- Lifts loose M3 x 8 pan head screws (10.4 mm long over the head) from a hopper and drops them onto a track.
- Datum: the horizontal axis, at the hub's face; depth counts toward the hopper.
- Hub: a pilot of 11.97 mm, 3 mm long, and three M3 threads at a radius of 12.5 mm.
- The track and its guide wings reach in from the hopper side to a depth of 9 mm. They stay within 45 mm of the axis. The wings catch screws 30 to 41 mm above it.
- The hopper's back wall lies at a depth of 27.5 mm. Screws come through it within 47 mm of the axis, and none may be nipped at that edge.
- Side walls stand 165 mm apart.
- 12 rpm; the motor can stall at 4 N m.
- Made 120 times a year.

The drum is a shallow cup with vanes inside its rim: 160 mm in diameter, which leaves 2.5 mm to each side wall, and 26 mm deep, which leaves 1.5 mm to the hopper. A floor 4 mm thick clears the track's end by 5 mm.

Ten vanes, 4 mm thick, start about 58 mm from the axis. That is 13 mm outside the guide wings. It is also 11 mm outside the hopper's outlet, more than a screw's length, so none is caught between vane and edge. The vanes are raked by 40 degrees, so that the screws slide off over the track and not before it.

If a screw jams at a vane's tip, 4 N m pushes with 69 N. On a vane 22 mm deep this bends the root with about 24 MPa. Fillets of 5 mm at the rim strengthen it and suit the cutter.

For 120 a year it is milled in one piece from 6061-T6 plate. Hard anodising, 40 µm thick, resists the sliding screws. About half of it grows outward, which would close the 12 mm bore to 11.96 mm, 0.01 mm too small for the hub's pilot. The bore is therefore plugged while the drum is anodised, and stays at 12 mm.

The part in OpenSCAD (millimetres):

```openscad
// Drum. A cup whose vanes carry screws up and drop them on the track.

$fn = 240;
eps = 0.01;

CLEAR_3 = 3.4;
DRUM_D = 160;
DRUM_L = 26;
DRUM_WALL = 4;
DRUM_VANES = 10;
VANE_R = 59;
VANE_RAKE = 40;  // raked so that the screws slide off over the track, not before it
HUB_SCREWS = [for (a = [30, 150, 270]) 12.5 * [cos(a), sin(a)]];
ROOM_FILLET = 5;

module vanes() {
    for (i = [0 : DRUM_VANES - 1])
        rotate(i * 360 / DRUM_VANES)
            translate([VANE_R, 0])
                rotate(VANE_RAKE)
                    translate([0, -DRUM_WALL / 2])
                        square([30, DRUM_WALL]);
}

// rounded where the vanes meet the wall, sharp at their free ends
module room() {
    offset(r = ROOM_FILLET)
        offset(delta = -ROOM_FILLET)
            difference() {
                circle(DRUM_D / 2 - DRUM_WALL);
                vanes();
            }
}

module holes(d, points, depth) {
    for (p = points)
        translate([p[0], p[1], -eps])
            cylinder(d = d, h = depth + 2 * eps);
}

difference() {
    cylinder(d = DRUM_D, h = DRUM_L);
    translate([0, 0, DRUM_WALL])
        linear_extrude(DRUM_L)
            room();
    holes(12, [[0, 0]], DRUM_WALL);  // plugged while the drum is anodised, so that the hub's pilot still enters
    holes(CLEAR_3, HUB_SCREWS, DRUM_WALL);
}
```
